For years this spring waits wound up in an outdoor fuse, then throws a small lever through 90° in an instant. It sits round a 10 mm sleeve, between lever cheeks 14 mm apart. From the shaft's axis, one end bears on a fixed upright face 7.4 mm behind, the other on the lever's floor 7.4 mm below, reaching ahead; in the wound position these faces are square to each other. The lever needs at least 0.6 N·m when wound, and some torque left at the end of its turn. Arming should wind the coils tighter. Each fuse has one, so 30,000 a year.

Torque about a shaft in a 14 mm gap calls for a torsion spring, coiled from stainless 301 wire with two straight legs.

The wire is 1.8 mm and the mean coil diameter 13 mm. Wound, it clears the sleeve by 0.6 mm all round, and its outside radius of 7.4 mm brings both legs flat onto their faces. The 6.25 turns at 1.85 mm pitch take 13.4 mm of the 14 mm. The quarter turn sets the legs square to each other.

It is wound 100° when armed: E d⁴/(64 D n) x 1.75 rad gives about 0.67 N·m. After the 90° throw, 10° of wind remains and still presses the lever on its stop.

The legs are 20 mm long, so each tip bears with about 33 N. Bending stress is near 1,300 MPa with the coil's curvature counted. That is high, so the wire must be hard drawn, and its loss of force over years is to be tested.

CAD program (CadQuery, mm):

```python
"""Flipper spring, drawn wound, not as coiled.

The shaft's axis is z, with the origin midway along the coils; +X points down and +Y behind.
"""

import cadquery as cq

COIL_R, COIL_WIRE, COIL_PITCH, COIL_TURNS, COIL_LEG = 6.5, 1.8, 1.85, 6.25, 20
COIL_Y = COIL_TURNS * COIL_PITCH / 2

quarter = (
    cq.Workplane("XZ")
    .center(COIL_R, 0)
    .circle(COIL_WIRE / 2)
    .sweep(cq.Wire.makeHelix(COIL_PITCH, COIL_PITCH / 4, COIL_R), isFrenet=True)
)

quarters = [
    quarter.val().moved(cq.Location((0, 0, k * COIL_PITCH / 4 - COIL_Y), (0, 0, 1), 90 * k))
    for k in range(round(4 * COIL_TURNS))
]
spring = cq.Workplane(obj=quarters[0].fuse(*quarters[1:]))

for end in spring.faces("%PLANE").vals():
    leg = cq.Solid.extrudeLinear(end, end.normalAt() * COIL_LEG)
    spring = spring.union(cq.Workplane(obj=leg))

result = spring
```
